The drone's camera head, 4 g, 20.4 wide and reaching 8.2 above its axis, tilts in this frame, which hangs in the nose on soft dampers. Datum: middle of the tilt axis, x right as seen from the front, y rearward, z up; mm.

- Recess: x ±17.8, y −11.5 to 21.1, ceiling z 15.7. Leave at least 0.7 to sway.
- Dampers at x ±7, y −5 and 11: necks 2.6, gripping 1 mm of plate from z 10.2 up.
- Trunnions: 6.0 across, bearing between x 10.3 and 12 on both sides.
- Servo: axis y 12.4, z −1.7, neck 5.6 through the right side; ears under z 8.7, screws at x −2.6 and 3, y 17.6.
- A tilt spring's leg bears on a 1.4 peg centred at y −5.6, z 6.6, and reaches out to x 14.8.
- Side covers screw on at (y 6.4, z −8.5) and (8.3, 6.3), out to x ±13.7.
- Leads with plugs fitted rise at (−14.2, 0), the camera's, 1.4 thick, and (−8.3, 17.1), the servo's, 0.9 thick.

Tilt torque is 25 N mm. 30,000 a year.

Both bearings and the servo's seat must keep their distances, or the gears bind. One moulding holds them all. ABS is light and stiff enough for 25 N mm.

It is an upturned U. The top plate is 34 mm wide, which leaves 0.8 mm to sway on each side. It is 1.4 mm thick, but only 1 mm over the head, which passes 0.9 mm below it. The side plates stand 0.25 mm off the head at the top and open slightly downward, so the core between them draws. Slides form the outer faces with their screw bosses, the spring's peg and the bearings, bored 6.1 mm for 0.1 mm of play.

The dampers' plate lies higher than the top, so each damper gets a raised cup with a 1 mm roof. Two bosses on top take the servo's screws. The leads can't be threaded through holes with their plugs on, so slots from the left and rear edges lead to their holes. Both slots are 1.2 mm wide: the camera's bundle of fine coaxial cores must be flattened by 0.2 mm to pass, and then stays in. A window in the top and one in the left plate save mass.

The model, in build123d:

```python
"""Camera carrier. The origin is the whole drone's: the brief's datum, the middle of the tilt axis, lies here at (0, -67, 24.3)."""

import math
from build123d import *

CUT = Mode.SUBTRACT
SIDES = (1, -1)
WALL = 1
SMALL = dict(d=1.4, pilot=1.1, clear=1.6, boss=3.2, head=3.1)
TILT_Y = -67
TILT_Z = 24.3
CARRIER_Z, CARRIER_T, CARRIER_X, CARRIER_Y, CARRIER_NOTCH = 33, 1.4, 17, (-77, -47.3), 0.4
PLATE_X = (10.45, 11.8)
CHEEK_Z = 12.9
CHEEK_SCREWS = [(-60.6, 15.8), (-58.7, 30.6)]  # y, z
CHEEK_BOSS_X = 13.7
CARRIER_WINDOW, PLATE_WINDOW = (-3, 3, -73, -53), (-57.5, -50, 16, 28)  # in its top, and in its left plate
MODULE = 0.5
GEAR_TEETH = 28
PINION_TEETH = 22
JOURNAL_PLAY = 0.1
JOURNAL_D = 6
TRUNNION_END = 14.7
BIAS_WIRE = 0.3
BIAS_R = 3.7
BIAS_LEG = 8.2
BIAS_LEAVES = 72
PEG_D = 1.4
SERVO_DROP = 1.7
SERVO_W = 6.4
SERVO_NECK = 5.6
SERVO_Y, SERVO_Z = TILT_Y + math.sqrt((MODULE * (GEAR_TEETH + PINION_TEETH) / 2) ** 2 - SERVO_DROP**2), TILT_Z - SERVO_DROP
SERVO_SCREWS = [(-2.6, -49.4), (3, -49.4)]
DAMPERS = [(7, -72), (7, -56)]
DAMPER_NECK = 2.6
DAMPER_Z = 34.5
CABLE_HOLES = [(-14.2, TILT_Y), (-8.3, -49.9)]  # camera, servo


def polar(r, angle, centre=(0, 0)):
    return centre[0] + r * math.cos(math.radians(angle)), centre[1] + r * math.sin(math.radians(angle))


def lean(height, angle):
    return abs(height) * math.tan(math.radians(angle))


def pair(*places):
    """Each place, and its mirror image across x = 0."""
    return [(side * p[0], *p[1:]) for p in places for side in SIDES]


def oblong(x0, x1, y0, y1, r=0):
    (x0, x1), (y0, y1) = sorted((x0, x1)), sorted((y0, y1))
    return [(x0, y0, r), (x1, y0, r), (x1, y1, r), (x0, y1, r)]


def belt(circles, z=0):
    """The face inside a line drawn anticlockwise round circles (x, y, r); a negative r is a hollow curve."""
    ahead = [*circles[1:], circles[0]]
    normals = [math.degrees(math.atan2(b[1] - a[1], b[0] - a[0]) - math.acos((a[2] - b[2]) / math.dist(a[:2], b[:2]))) for a, b in zip(circles, ahead)]
    edges = []
    for k, (a, b) in enumerate(zip(circles, ahead)):
        before, after = normals[k - 1], normals[k]
        turn = (after - before) % 360 if a[2] > 0 else -((before - after) % 360)
        if a[2]:
            edges.append(Edge.make_three_point_arc(*((*polar(a[2], before + turn * f, a), z) for f in (0, 0.5, 1))))
        edges.append(Edge.make_line((*polar(a[2], after, a), z), (*polar(b[2], after, b), z)))
    return Face(Wire(edges))


def outline(corners, z=0, inset=0):
    """The face inside a polygon of corners (x, y, radius), drawn in by inset."""
    if sum(a[0] * b[1] - a[1] * b[0] for a, b in zip(corners, [*corners[1:], corners[0]])) < 0:
        corners = corners[::-1]
    circles = []
    for k, (x, y, r) in enumerate(corners):
        here = Vector(x, y)
        u, v = (here - Vector(corners[k - 1][:2])).normalized(), (Vector(corners[(k + 1) % len(corners)][:2]) - here).normalized()
        way = math.copysign(1, u.cross(v).Z)
        radius = way * max(r - way * inset, 0.2) if r else 0
        centre = here + Vector(-u.Y - v.Y, u.X + v.X) * ((inset + radius) / (1 + u.dot(v)))
        circles.append((centre.X, centre.Y, radius))
    return belt(circles, z)


def pad(corners, z0, z1, draft=0, inset=0, on=Plane.XY, mode=Mode.ADD):
    """An outline raised from z0 to z1, narrowing by its draft."""
    if not draft:
        return extrude(on * outline(corners, z0, inset), z1 - z0, dir=on.z_dir, mode=mode)
    return loft([on * outline(corners, z0, inset), on * outline(corners, z1, inset + lean(z1 - z0, draft))], ruled=True, mode=mode)


def rounds(places, z0, z1, d, draft=0, on=Plane.XY, mode=Mode.ADD):
    """Bosses or holes of diameter d at z1, wider toward z0 by their draft."""
    feet = [Plane(on.from_local_coords((p[0], p[1], z0)), x_dir=on.x_dir, z_dir=on.z_dir * math.copysign(1, z1 - z0)).location for p in places]
    with Locations(*feet):
        stand = (Align.CENTER, Align.CENTER, Align.MIN)
        if draft:
            Cone(d / 2 + lean(z1 - z0, draft), d / 2, abs(z1 - z0), align=stand, mode=mode)
        else:
            Cylinder(d / 2, abs(z1 - z0), align=stand, mode=mode)


def turned(profile, at=Location(), mode=Mode.ADD):
    """A profile of (r, z) revolved about the z axis of at."""
    section = at * Plane.XZ.location * Face(Wire.make_polygon([(r, z, 0) for r, z in profile]))
    return revolve(section, Axis(at.position, Plane(at).z_dir), mode=mode)


def seats(places, z0, z1, d, lead=0.3, on=Plane.XY, draft=0):
    """Blind holes from their mouth at z0 to z1, with a lead-in."""
    way, taper = math.copysign(1, z1 - z0), lean(z1 - z0, draft) / 2
    profile = [(0, z0), (d / 2 + lead, z0), (d / 2 + taper, z0 + way * lead), (d / 2 - taper, z1), (0, z1)]
    add([turned(profile, on.location * Pos(p[0], p[1]), Mode.PRIVATE) for p in places], mode=CUT)


ACROSS = Plane.YZ  # sketches in (y, z), raised along x
ALONG = Plane((0, 0, 0), x_dir=(1, 0, 0), z_dir=(0, -1, 0))  # sketches in (x, z), raised toward the nose


def inner_plate_x(z):
    return PLATE_X[0] + lean(CARRIER_Z - z, 0.6)


def cheek_outline():
    """In (y, z)."""
    front, back = CARRIER_Y[0] + 0.6, CARRIER_Y[1]
    return [(front, CHEEK_Z, 6), (back, CHEEK_Z, 3), (back, CARRIER_Z + 3, 0), (front, CARRIER_Z + 3, 0)]


def bias_peg():
    """In (y, z): where the tilt spring's long leg bears."""
    return polar(BIAS_LEG - 0.8, BIAS_LEAVES + 90, polar(BIAS_R + BIAS_WIRE / 2 + PEG_D / 2, BIAS_LEAVES, (TILT_Y, TILT_Z)))


top = CARRIER_Z + CARRIER_T
with BuildPart() as carrier:
    for side in SIDES:
        pad(cheek_outline(), side * 9, side * PLATE_X[1], on=ACROSS)
        rounds(CHEEK_SCREWS, side * PLATE_X[1], side * CHEEK_BOSS_X, SMALL["boss"], on=ACROSS)
    pad([(-inner_plate_x(10), 10, 0), (inner_plate_x(10), 10, 0), (PLATE_X[0], CARRIER_Z, 0), (-PLATE_X[0], CARRIER_Z, 0)], 40, 80, on=ALONG, mode=CUT)
    split(bisect_by=Plane.XY.offset(CARRIER_Z), keep=Keep.BOTTOM)
    pad(oblong(-CARRIER_X, CARRIER_X, *CARRIER_Y, 1.5), CARRIER_Z, top)
    pad(oblong(-PLATE_X[0], PLATE_X[0], CARRIER_Y[0] - 1, SERVO_Y - SERVO_W / 2 - 2.5), CARRIER_Z, CARRIER_Z + CARRIER_NOTCH, mode=CUT)
    rounds([bias_peg()], PLATE_X[1], TRUNNION_END + 0.1, PEG_D, 0.6, ACROSS)
    # cups for the dampers' buttons, bosses for the servo
    rounds(pair(*DAMPERS), top, DAMPER_Z + WALL, 6.8)
    rounds(pair(*DAMPERS), CARRIER_Z, DAMPER_Z, 4.8, mode=CUT)
    rounds(pair(*DAMPERS), CARRIER_Z, DAMPER_Z + WALL, DAMPER_NECK, mode=CUT)
    rounds(SERVO_SCREWS, top, top + 2.8, SMALL["boss"])
    rounds(SERVO_SCREWS, CARRIER_Z, top + 2.8, SMALL["pilot"], mode=CUT)
    pad(oblong(*CARRIER_WINDOW, 2), CARRIER_Z, top, mode=CUT)
    pad(oblong(*PLATE_WINDOW, 2), -9, -PLATE_X[1], on=ACROSS, mode=CUT)
    # ways for the leads, which are laid in through slots with their plugs on
    rounds(CABLE_HOLES, CARRIER_Z, top, 2.6, mode=CUT)
    (u, v), (x, y) = CABLE_HOLES
    pad(oblong(-CARRIER_X - 1, u, v - 0.6, v + 0.6), CARRIER_Z, top, mode=CUT)
    pad(oblong(x - 0.6, x + 0.6, y, CARRIER_Y[1] + 1), CARRIER_Z, top, mode=CUT)
    # bearings of the two trunnions, and the seat of the servo's neck
    for side in SIDES:
        seats([(TILT_Y, TILT_Z)], side * PLATE_X[1], side * 9, JOURNAL_D + JOURNAL_PLAY, 0.2, ACROSS)
        rounds(CHEEK_SCREWS, side * 9, side * CHEEK_BOSS_X, SMALL["pilot"], on=ACROSS, mode=CUT)
    rounds([(SERVO_Y, SERVO_Z)], 9, PLATE_X[1], SERVO_NECK + 0.1, on=ACROSS, mode=CUT)

result = carrier.part
```
